Design the piece that joins a feed unit's side plate to the customer's welding fixture. Take the middle screw of the fixture as datum.

The fixture has an upright face with three M8 screws in a level row, 71 mm apart. Two 8 mm dowels enter from above, 50 mm to each side of the datum and 11 mm in front of the face.

The side plate stands parallel to that face, 20 to 25 mm in front of it. It offers two M8 screws, 32 mm to each side, and two 6 mm dowels, 60.5 mm to each side, standing 10 mm proud. All four are level with the fixture's screws.

The unit weighs about 7.5 kg and carries 5 kg more. Its feed reacts with 483 N parallel to the row, 48 mm from the fixture's face and 22 mm below the row. Yearly need: 24.

Five screws and four dowels meet in one small piece from three sides, so the sizes follow from keeping the holes apart.

It is a 22 mm square bar, 160 mm long, milled from 28 mm flat aluminium 6061-T6. With the fixture's dowels 11 mm from its face, they stand in the middle of the section, and their seats leave 6.5 mm of wall on both sides. The length leaves 9 mm from the outer M8 axes to the ends.

The M8 threads are 16 mm deep, twice the screw size, which suits aluminium. Their drill points end about 2 mm short of the opposite face, so no hole breaks through.

One 6 mm dowel gets a round reamed seat. The other gets a slot with 0.5 mm of play to each end along the bar. The pair still fixes height and angle, but 121 mm of pitch needn't match exactly between two pieces.

The fixture's 8 mm dowels need more freedom than that. The fixture's face already sets the bar's distance and angle, so with two round reamed seats the 100 mm pitch and the 11 mm from the face would have to match within hundredths of a millimetre, or the dowels wouldn't enter with the bar flat on the face. The seat next to the 6 mm slot is therefore a slot 8 mm wide, with 0.5 mm of play toward the face and away from it, and the other is a 9 mm hole. The first fixes the place along the row, and 3 mm of wall stays between the 9 mm hole and the round 6 mm seat.

The part in CadQuery (millimetres):

```python
"""Mounting bar.

The origin lies on the axis of the fixture's middle screw, in the face against the side plate.
The fixture's face is at y = -22, and z points up."""

import math
import cadquery as cq

EDGE = 0.5  # chamfer on milled and turned edges
LEAD = 0.4  # chamfer at the mouth of a hole
DRILL_POINT = 140
PITCH = {3: 0.5, 4: 0.7, 5: 0.8, 6: 1.0, 8: 1.25, 10: 1.5}
DOWEL_SLOT_PLAY = 0.5  # one dowel of the side plate and one of the fixture stand in slots, with this play to each end
BAR_L, BAR_SIDE = 160, 22
MOUNT_PITCH, MOUNT_DOWEL_PITCH = 71, 100
MOUNT_DOWEL_D, MOUNT_DOWEL_ROOM, MOUNT_DOWEL_DEPTH = 8, 9, 16  # one of the fixture's dowels fits along the row, the other stands free
BAR_SCREW_PITCH, BAR_DOWEL_PITCH, BAR_DOWEL_D, BAR_DOWEL_DEPTH = 64, 121, 6, 10.5


def drilled(drill, depth, size=0, size_depth=0):
    """A hole's solid, with its mouth at the origin and its point down; depth is at the drill's full diameter."""
    point = drill / 2 / math.tan(math.radians(DRILL_POINT / 2))
    mouth = size or drill
    profile = [(0, 0), (mouth / 2 + LEAD, 0), (mouth / 2, -LEAD)]
    if size:
        profile += [(size / 2, -size_depth), (drill / 2, -size_depth)]
    profile += [(drill / 2, -depth), (0, -depth - point)]
    return cq.Workplane("XZ").polyline(profile).close().revolve(360, (0, 0, 0), (0, 1, 0)).val()


def tapped(size, depth):
    pitch = PITCH[size]
    drill_depth = math.ceil(2 * (depth + 2 * pitch)) / 2
    return drilled(round(size - pitch + 0.01, 1), drill_depth, size, depth)


def reamed(d, depth):
    return drilled(round(d - 0.2, 1), depth + 1, d, depth)


def cut_holes(piece, face, spots, hole):
    """Cuts equal holes at spots on a face."""
    return piece.copyWorkplane(face).pushPoints(spots).cutEach(lambda loc: hole.moved(loc), True)


def cut_dowel_slot(piece, face, spot, width, depth):
    """A dowel's seat that fits across and has play along the face's y, with a lead-in at its mouth."""
    piece = (
        piece.copyWorkplane(face)
        .pushPoints([spot])
        .slot2D(2 * DOWEL_SLOT_PLAY + width, width, 90)
        .cutBlind(-depth)
    )
    reach = width / 2 + DOWEL_SLOT_PLAY + 0.2
    a = face.plane.toWorldCoords((spot[0] - reach, spot[1] - reach, -0.1)).toTuple()
    b = face.plane.toWorldCoords((spot[0] + reach, spot[1] + reach, 0.1)).toTuple()
    low = tuple(min(p) for p in zip(a, b))
    high = tuple(max(p) for p in zip(a, b))
    return piece.edges(cq.selectors.BoxSelector(low, high, boundingbox=True)).chamfer(LEAD)


plate_face = cq.Workplane("ZX")  # local x along z, local y along x
fixture_face = cq.Workplane("XZ", origin=(0, -BAR_SIDE, 0))
top_face = cq.Workplane("XY", origin=(0, -BAR_SIDE / 2, BAR_SIDE / 2))

bar = (
    cq.Workplane("XY")
    .box(BAR_L, BAR_SIDE, BAR_SIDE)
    .translate((0, -BAR_SIDE / 2, 0))
    .edges("|Y")
    .chamfer(EDGE)
    .faces("<Y or >Y")
    .edges()
    .chamfer(EDGE)
)

# machine mount
bar = cut_holes(bar, fixture_face, [(-MOUNT_PITCH, 0), (0, 0), (MOUNT_PITCH, 0)], tapped(8, 16))
# free machine dowel
bar = cut_holes(bar, top_face, [(-MOUNT_DOWEL_PITCH / 2, 0)], drilled(MOUNT_DOWEL_ROOM, MOUNT_DOWEL_DEPTH))
# plate screws
bar = cut_holes(bar, plate_face, [(0, -BAR_SCREW_PITCH / 2), (0, BAR_SCREW_PITCH / 2)], tapped(8, 16))
# plate dowel
bar = cut_holes(bar, plate_face, [(0, -BAR_DOWEL_PITCH / 2)], reamed(BAR_DOWEL_D, BAR_DOWEL_DEPTH))

bar = cut_dowel_slot(bar, plate_face, (0, BAR_DOWEL_PITCH / 2), BAR_DOWEL_D, BAR_DOWEL_DEPTH)
# The fixture's other dowel has its play square to the fixture's face, which sets the distance
bar = cut_dowel_slot(bar, top_face, (MOUNT_DOWEL_PITCH / 2, 0), MOUNT_DOWEL_D, MOUNT_DOWEL_DEPTH)

result = bar
```
